- Job: the fixed column that guides a vertical lift carrying a robot arm. A separate screw takes the weight.
- Datum: z = 0 on the welded flange plate below, x = 0 at mid-width, y = 0 on the rails' mounting plane. The flange plate's front edge lies at y = 1, so the cutter and the rails pass in front of it.
- Rails: two, 28 mm wide, at x = ±58, from z = -14.5 to 935.5. Each has 12 M8 screws at 80 mm pitch from z = 20.5. The edge at x = -44 is the straightness reference.
- Top stop plate: at z = 935.5, with M5 screws at x = ±85, y = 19 and 79.
- Three switches on the plane x = 90: M4 at y = 38 and 54, z = 148, 198 and 768.
- Cable chain bracket on the plane y = 99: M6 at x = -25 and -60, z = 625.5.
- Load: 1,500 N m of tipping from carriages 223 mm apart, anywhere on the rails.
- Indoors; 200 a year. The mill takes about 1 m.

The load is a moment, and a closed section resists it in both directions. I saw 935.5 mm of 180 x 100 x 10 hollow section in S235. Its sides and back land on the planes that the switches and the chain bracket need. Allowing for corners and screw holes, the whole section's bending stress is about 1.5 x 10⁶ / 142,000 = 11 MPa, so stiffness rather than strength justifies the section.

Stock section isn't flat enough for rails, and welding the flange pulls it further. The front is therefore skimmed by 1 mm after welding, which leaves 9 mm of wall for the 24 M8 threads. A 180 mm side may be hollow by about 1%, or 1.8 mm, which 1 mm doesn't clean up. Lengths are therefore picked with a straightedge to within 0.5 mm before welding, and must lie within 0.8 mm along both rails before milling. In the same set-up I ream four 6 mm holes at x = -41. Pins in them touch the first rail's edge at x = -44 and set it straight. The stop plate's M5 threads go into the ends of the side walls, centred in their 10 mm. Powder coating covers the rest, with the seats masked.

The part in OpenSCAD (millimetres):

```openscad
/* Tower. z = 0 lies on the flange plate; y = 0 is the middle of the stock section's 100 mm depth, so the rails' mounting plane lies at y = -49. */

$fn = 96;
eps = 0.01;

PITCH_M5 = 0.8;
DOWEL_D = 6;
STROKE = 600;
DECK_Z = 110;

RAIL_x = 58;
RAIL_w = 28;
RAIL_low = 135;
RAIL_long = 950;
RAIL_pitch = 80;
RAIL_holes = 12;
RAIL_over = 42;
RAIL_pins = [210, 450, 770, 1010];

BLOCK_z = [196, 419];

TOWER_w = 180;
TOWER_deep = 100;
TOWER_wall = 10;
TOWER_r = 14;
TOWER_top = 1085;
TOWER_skim = 1;
TOWER_flange_t = 20;

FOOT_t = 19.5;
SWITCH_holes = [50, 66];

DOG_long = 26;
DOG_gap = 3;
DOG_z = (BLOCK_z[0] + BLOCK_z[1]) / 2;
SWITCH_Z = [DOG_z - 10, DOG_z + 40, DOG_z + STROKE + 10];  // lower limit, home, upper limit; the limits trip about 3 before the buffers

CHAIN_fixed_z = 760;

FOOT_top = DECK_Z + FOOT_t;
TOWER_low = FOOT_top + TOWER_flange_t;
TOWER_long = TOWER_top - TOWER_low;

RAIL_HOLES = [for (k = [0 : RAIL_holes - 1])
    RAIL_low + (RAIL_long - (RAIL_holes - 1) * RAIL_pitch) / 2 + k * RAIL_pitch];
STOP_SCREWS = corners_of(TOWER_w - TOWER_wall, 60);
SWITCH_FRONT = 2 * TOWER_skim + DOG_long + DOG_gap - RAIL_over;
CHAIN_SCREWS = [for (x = [25, 60]) [x, CHAIN_fixed_z + 15]];
RAIL_PINS = [for (z = RAIL_pins) [RAIL_w / 2 + DOWEL_D / 2 - RAIL_x, z]];

function corners_of(w, h) =
    [for (c = [[1, -1], [1, 1], [-1, 1], [-1, -1]]) [c[0] * w / 2, c[1] * h / 2]];

// The faces' y is the height above the floor
module tower_face() {
    translate([0, TOWER_skim - TOWER_deep / 2, -TOWER_low]) rotate([90, 0, 0]) children();
}

module tower_side() {
    translate([TOWER_w / 2, -TOWER_deep / 2, -TOWER_low]) rotate([90, 0, 90]) children();
}

module tower_back() {
    translate([0, TOWER_deep / 2, -TOWER_low]) rotate([90, 0, 180]) children();
}

// Sinks holes from z = 0 downwards
module drill(points, d, depth) {
    for (p = points)
        translate([p[0], p[1], -depth]) cylinder(d = d, h = depth + eps);
}

module rounded(w, h, r) {
    offset(r = r) square([w - 2 * r, h - 2 * r], center = true);
}

// A hollow section along z
module box_tube(w, h, wall, r, length) {
    linear_extrude(length) difference() {
        rounded(w, h, r);
        rounded(w - 2 * wall, h - 2 * wall, r - wall);
    }
}

module tower_holes() {
    through = TOWER_wall + eps;
    tower_face() {
        drill([for (side = [-1, 1], z = RAIL_HOLES) [side * RAIL_x, z]], 8, through - TOWER_skim);
        drill(RAIL_PINS, DOWEL_D, through - TOWER_skim);
    }
    tower_side()
        drill([for (z = SWITCH_Z, y = SWITCH_holes) [SWITCH_FRONT + y, z]], 4, through);
    tower_back()
        drill(CHAIN_SCREWS, 6, through);
    translate([0, 0, TOWER_long]) {
        drill(STOP_SCREWS, 5, 12);
        drill(STOP_SCREWS, 5 - PITCH_M5, 12 + 2 * PITCH_M5);  // tap drill
    }
}

difference() {
    box_tube(TOWER_w, TOWER_deep, TOWER_wall, TOWER_r, TOWER_long);
    // seat of the rails
    translate([-TOWER_w, -TOWER_deep, -eps])
        cube([2 * TOWER_w, TOWER_deep / 2 + TOWER_skim, TOWER_long + 2 * eps]);
    tower_holes();
}
```
